This part covers a robot vacuum's left drive wheel and holds down the pivot of its swinging gear case. Datum: robot centre on the floor, x to the left as seen from the front, y rearward.

- Base: rim at z 28, with the lower halves of the pivot bearings (axis y −44.4, z 28): a 28.4 mm collar at x 83–87 and an 8 mm trunnion at x 105–110. Bosses for 2.9 mm screws, with 6 mm spigots 1.2 high, at (116, −46.6), (79, −4), (95.6, 24.8).
- Wheel: 65 x 18 mm, centred on x 115, y 0, z 32.5.
- Case: top z 53.6. Its ear, 5.6 mm across at y 7.3, z 45.1, needs a stop. A horn rises to y −50, z 61; a 4 N spring pulls it rearward at x 99.2. The arm falls 32 degrees to a second stop.
- The horn then works a microswitch, 3 A size, pins 6.5 mm apart: trips 6.39 mm from its pins, solid at 5.83.
- A foot on the robot puts 100 N on the wheel.
- Room: z 70 over the wheel, 65 beside it.

60,000 a year.

I make one ABS moulding of two shapes: an arch to z 68.2 over the wheel, and a lower box to z 56.1 over the gear case. Walls are about 2 to 3 mm. Its lower edge carries the upper halves of both bearings, so three screws close the pivot, and sockets on the spigots centre it.

With 100 N on the wheel, the ear presses up with 100 x 44.4 / 51.6 = 86 N. Four ribs, 2 x 8 mm each, hang from the roof and cradle it over 3.9 mm of their width, at about 3 MPa.

The horn passes through a slot in the roof. The slot's end is the lower stop, and it holds the switch's lever at 6.1 mm from the pins, between tripping and solid. The switch sits on two moulded pins behind it.

The spring hooks on a barbed post with a gusset. A window in the roof under the barb lets the core form it, so the mould needs no slide.

CAD program (FreeCAD, mm):

```python
"""Left wheel hood, as seen from the robot's front. Here x runs to the right, against the brief's x, so the finished hood lies at negative x."""

import math
import FreeCAD as App
import Part
from FreeCAD import Vector

FINE = 0.6  # draft of ribs, bosses and deep walls
SMALL, LARGE = 2.2, 2.9  # thread-forming screws
CLEAR = {SMALL: 2.4, LARGE: 3.2}
WHEEL_R = 32.5
OPENING_Y = (-38, 33.5)
NOTCH_X, NOTCH_Y = 86.2, (-26.5, 16.2)
DROP = 32  # degrees that an arm falls when the robot is lifted
CASE_X = 93.5
PINION_TEETH = 12
WHEEL_MODULE, WHEEL_TEETH = 0.6, 34  # four stages, 64.4 to 1
TRAIN_ANGLES = (144, 180, 180, 246)  # from the axle to the motor
TRUNNION_D, COLLAR_D = 8, 28.4  # the arm swings about its motor
HORN = (-50, 61)
HORN_R = 3.5
SPRING_X = 99.2
PEG_END = 101.7
ANCHOR_Y = 10
HOOD_ROOF, HOOD_ARCH, HOOD_FRONT, ARCH_X = 56.1, 68.2, -56, (104, 125.7)
HOOD_SCREWS = [(116, -46.6), (79, -4), (95.6, 24.8)]
SPIGOT_D, SPIGOT_H, FOOT_D, FOOT_H = 6, 1.2, 9.2, 4.2  # each foot of a hood is centred on the top of its boss
SWITCH_T, SWITCH_PITCH, SWITCH_TIP, SWITCH_PRESSED = 5.8, 6.5, 5.1, 6.1  # 13 x 6 microswitch
SIDES = (1, -1)  # right and left


def polar(r, angle, x=0, y=0):
    return x + r * math.cos(math.radians(angle)), y + r * math.sin(math.radians(angle))


def swung(point, angle):
    """A point of the arm, turned about the pivot."""
    y, z = point[0] - PIVOT[0], point[1] - PIVOT[1]
    return polar(math.hypot(y, z), math.degrees(math.atan2(z, y)) + angle, *PIVOT)


WHEEL_STAGE = WHEEL_MODULE * (PINION_TEETH + WHEEL_TEETH) / 2
CENTRES = [(0, WHEEL_R)]
for link in TRAIN_ANGLES:
    CENTRES.append(polar(WHEEL_STAGE, link, *CENTRES[-1]))
PIVOT = CENTRES[-1]
EAR_R = 2.8
TOP_EAR = polar(14.5, 60, *CENTRES[0])  # meets the hood
HORN_FLANK = [(PIVOT[0] + 6, WHEEL_R + 19), polar(HORN_R, 20, *HORN)]  # the horn's rear edge, which meets the hood's roof
LIFT_SWITCH = (CASE_X + 1.5 - SWITCH_TIP, swung(HORN, -DROP)[0] + HORN_R + SWITCH_PRESSED, HOOD_ROOF)


def prism(x0, x1, y0, y1, z0, z1, draft_x=FINE, draft_y=FINE):
    """A block from z0 to z1, up or down, and narrowing by the draft angles."""
    high = abs(z1 - z0)
    a, b = (x1 - x0) / 2, (y1 - y0) / 2
    a2 = a - high * math.tan(math.radians(draft_x))
    b2 = b - high * math.tan(math.radians(draft_y))
    body = Part.makeWedge(-a, 0, -b, -b2, -a2, a, high, b, b2, a2)
    turn = App.Rotation(Vector(1, 0, 0), 90 if z1 > z0 else -90)
    body.Placement = App.Placement(Vector((x0 + x1) / 2, (y0 + y1) / 2, z0), turn)
    return body


def rounded_prism(x0, x1, y0, y1, z0, z1, r):
    """An upright prism with rounded corners, which turn conical with the draft."""
    high = z1 - z0
    bodies = [prism(x0 + r, x1 - r, y0, y1, z0, z1, draft_x=0)]
    corners = ((x1 - r, y1 - r), (x0 + r, y1 - r), (x0 + r, y0 + r), (x1 - r, y0 + r))
    for k, (x, y) in enumerate(corners):
        at = Vector(x, y, z0)
        corner = Part.makeCone(r, r - high * math.tan(math.radians(FINE)), high, at, Vector(0, 0, 1), 90)
        corner.rotate(at, Vector(0, 0, 1), 90 * k)
        bodies.append(corner)
    return prism(x0, x1, y0 + r, y1 - r, z0, z1, draft_y=0).fuse(bodies).removeSplitter()


def peg(at, d, z0, z1, draft=0):
    """A round boss or hole of diameter d, from z0 up to z1."""
    base, high = Vector(at[0], at[1], z0), z1 - z0
    if draft:
        body = Part.makeCone(d / 2, d / 2 - high * math.tan(math.radians(draft)), high, base)
    else:
        body = Part.makeCylinder(d / 2, high, base)
    body.rotate(base, Vector(0, 0, 1), 180)  # seam towards -x
    return body


def lead_in(at, d, z, size=0.3):
    """The chamfer of a hole of diameter d whose mouth lies at z, and which runs up from there."""
    return peg(at, d + 2 * size + 0.2, z - 0.1, z + size + 0.1, 45)


def rod(at, d, x0, x1):
    """A round bar along x, through (y, z)."""
    body = Part.makeCylinder(d / 2, x1 - x0)
    body.Placement = App.Placement(Vector(x0, *at), App.Rotation(Vector(0, 1, 0), 90))  # seam at the bottom
    return body


def brick(x0, x1, y0, y1, z0, z1):
    return Part.makeBox(x1 - x0, y1 - y0, z1 - z0, Vector(x0, y0, z0))


def switch_pins(x, y, z):
    return [peg((x + side * SWITCH_PITCH / 2, y), 1.92, z - 0.5, z + SWITCH_T - 2.8) for side in SIDES]


def arch(grow, z0):
    """The room of a wheel, over all of its swing."""
    top = HOOD_ARCH - 1.8 + 0.9 * grow
    room = prism(ARCH_X[0] - grow, ARCH_X[1] + grow, OPENING_Y[0] - 0.4 - grow, OPENING_Y[1] + 0.5 + grow, z0, top)
    edges = [e for e in room.Edges
             if e.CenterOfMass.z > top - 0.01 and abs(e.Vertexes[0].Y - e.Vertexes[1].Y) < 0.01]
    return room.makeFillet(27 + grow, edges)


def spring_barb():
    """The anchor's barb, and the window under it, as x0, x1, y0, y1."""
    return SPRING_X - 1.4, SPRING_X + 1.4, ANCHOR_Y + 2.5, ANCHOR_Y + 5


def hood_form():
    """The outside of a hood: an arch over the wheel, and a box over the gear case."""
    box = rounded_prism(NOTCH_X - 2, 109.4, HOOD_FRONT, NOTCH_Y[1] + 2.4, PIVOT[1], HOOD_ROOF, 2)
    return arch(2, PIVOT[1]).fuse(box).removeSplitter()


def make_right_wheel_hood():
    foot = PIVOT[1]
    hood = hood_form()
    bodies = [peg(at, FOOT_D, foot, foot + FOOT_H, FINE) for at in HOOD_SCREWS]
    (x0, y0), (x1, y1), (x2, y2) = HOOD_SCREWS
    webs = ((108, x0, y0 - 4, OPENING_Y[0] - 1), (x1, NOTCH_X - 1, y1 - 4, y1 + 4), (x2 - 4, ARCH_X[0] - 0.4, NOTCH_Y[1] + 1, y2))
    bodies += [prism(*web, foot, foot + FOOT_H - 1) for web in webs]
    bodies.append(prism(108.2, x0 - 3.5, PIVOT[0] - 5.8, PIVOT[0] + 5, foot, foot + TRUNNION_D / 2 + 2))  # caps the trunnion
    bodies.append(prism(PEG_END + 0.7, PEG_END + 2.7, HOOD_FRONT + 1, -15, HOOD_ROOF - 1, HORN[1] + 3))  # keeps the spring on its peg
    bodies += switch_pins(*LIFT_SWITCH)
    hood = hood.fuse(bodies).removeSplitter()

    x0, x1, y0, y1 = spring_barb()
    hood = hood.cut(arch(0, foot - 0.1))
    hood = hood.cut(prism(NOTCH_X + 0.6, 106.25, -70, NOTCH_Y[1] + 0.4, foot - 0.1, HOOD_ROOF - 1.8))
    root, tip = [swung(at, -DROP) for at in HORN_FLANK]  # the end of the horn's slot stops the arm before the lift switch goes solid
    corners = [Vector(CASE_X - 1, y, z) for y, z in ((-70, root[1]), root, tip, (-70, tip[1]))]
    slot = Part.Face(Part.makePolygon(corners + corners[:1])).extrude(Vector(PEG_END + 0.3 - (CASE_X - 1), 0, 0))
    hood = hood.cut(slot)
    hood = hood.cut(brick(x0 - 0.5, x1 + 0.5, y0, y1 + 0.4, HOOD_ROOF - 3, HOOD_ROOF + 1))

    bodies = [brick(x0, x1, ANCHOR_Y, y0, HOOD_ROOF - 1, HORN[1] + 2.6), brick(x0, x1, y0, y1, HORN[1] + 1, HORN[1] + 2.6)]  # spring anchor
    bodies.append(brick(x0, x1, ANCHOR_Y - 8, ANCHOR_Y + 1, HOOD_ROOF - 1, HORN[1] - 3.1))  # and its gusset
    for k in range(4):  # upper stop
        x = CASE_X - 2.2 + 3.2 * k
        bodies.append(prism(x - 1, x + 1, TOP_EAR[0] - 4, TOP_EAR[0] + 4, HOOD_ROOF - 1, TOP_EAR[1] + EAR_R - 0.7))
    hood = hood.fuse(bodies).removeSplitter()

    hood = hood.cut(rod((TOP_EAR[0], TOP_EAR[1] - 0.2), 2 * EAR_R + 0.4, CASE_X - 4, CASE_X + 8.6))  # which cradles the ear
    hood = hood.cut(rod(PIVOT, COLLAR_D + 0.3, 80, 90))
    hood = hood.cut(rod(PIVOT, TRUNNION_D + 0.25, 104, 111))
    for at in HOOD_SCREWS:
        hood = hood.cut(peg(at, CLEAR[LARGE], 20, 34))
        hood = hood.cut(peg(at, SPIGOT_D + 0.08, foot - 0.1, foot + SPIGOT_H))
        hood = hood.cut(lead_in(at, SPIGOT_D + 0.08, foot))
    return hood.removeSplitter()


part = make_right_wheel_hood()

result = part.mirror(Vector(0, 0, 0), Vector(1, 0, 0))
Part.show(result)
```
